We need a bracket that hangs a drive wheel's suspension arm under the base plate of an indoor robot.

Take the plate's underside as datum. The pivot axis runs level across the robot, 45 mm below it. The arm is 36 mm wide there, 38 mm over its two bush flanges, and turns 7.5° each way on a 10 mm pin. It needs a little end play. The plate offers two M6 nuts, 18 mm apart along the axis direction, centred over the arm and 2 mm behind the pivot axis. Nothing may hang more than 60 mm below the plate.

Worst knock: 280 N upward, together with 38 N m that tries to tip the pin sideways, because the wheel stands outboard of the arm. Drive thrust adds 130 N fore and aft. Two per robot, 2,000 a year.

The tipping moment governs, not the lift. The legs are 42.8 mm apart between centres, so 38 N m puts about 880 N into each, one up and one down. Less its half of the 280 N, the inner leg pulls the web down with about 740 N, 12.4 mm outside a screw: 9.2 N m. Across a 30 × 4 mm web with a 6.6 mm hole that is about 150 MPa, comfortable for S355.

A plain U, laser-cut from 4 mm sheet as a 30 mm strip and bent, does this without welding. It measures 46.8 mm outside and 38.8 inside, which leaves 0.8 mm of end play for the bend's scatter of about 0.5 mm. With a 4 mm inside radius the M6 heads still sit on flat metal.

The two 10 mm pin holes are reamed in line after bending, so the bend cannot misalign them. The legs reach 57 mm down, with 7 mm of metal below the hole. Tumbling takes off the burrs and zinc keeps off rust.

The model, in CadQuery:

```python
"""Clevis. It hangs under the pan, the robot's base plate, whose underside lies at z = 85; z = 0 is the floor.

The screws stand on y = 0, and +Y is forward; PIVOT_Y and CLEVIS_Y count from the wheel's axle.
"""

import cadquery as cq

THICK = 4
PAN_Z = 85
ARM_W = 36
PIVOT_Y, PIVOT_Z = 88, 40  # low, so that thrust and braking change the wheel's load by no more than 0.45 N a newton
PIVOT_D = 10
BUSH_FLANGE_T = 1
ARM_PLAY = 0.8
CLEVIS_W = ARM_W + 2 * (BUSH_FLANGE_T + THICK) + ARM_PLAY
CLEVIS_L, CLEVIS_Y, CLEVIS_Z, CLEVIS_SCREW_X = 30, 86, 28, 9


def block(width, height, radius):
    """A block standing on the level of the legs' ends, with its two long top edges rounded."""
    return (
        cq.Workplane("XY", origin=(0, 0, CLEVIS_Z))
        .box(width, CLEVIS_L, height, centered=(True, True, False))
        .edges(">Z and |Y")
        .fillet(radius)
    )


# a bent sheet: inner radius one thickness
height = PAN_Z - CLEVIS_Z
clevis = block(CLEVIS_W, height, 2 * THICK).cut(block(CLEVIS_W - 2 * THICK, height - THICK, THICK))

pivot = (
    cq.Workplane("YZ")
    .center(PIVOT_Y - CLEVIS_Y, PIVOT_Z)
    .circle(PIVOT_D / 2)
    .extrude(CLEVIS_W, both=True)
)
screws = (
    cq.Workplane("XY", origin=(0, 0, CLEVIS_Z))
    .pushPoints([(CLEVIS_SCREW_X, 0), (-CLEVIS_SCREW_X, 0)])
    .circle(6.6 / 2)
    .extrude(2 * height)
)

result = clevis.cut(pivot).cut(screws)
```
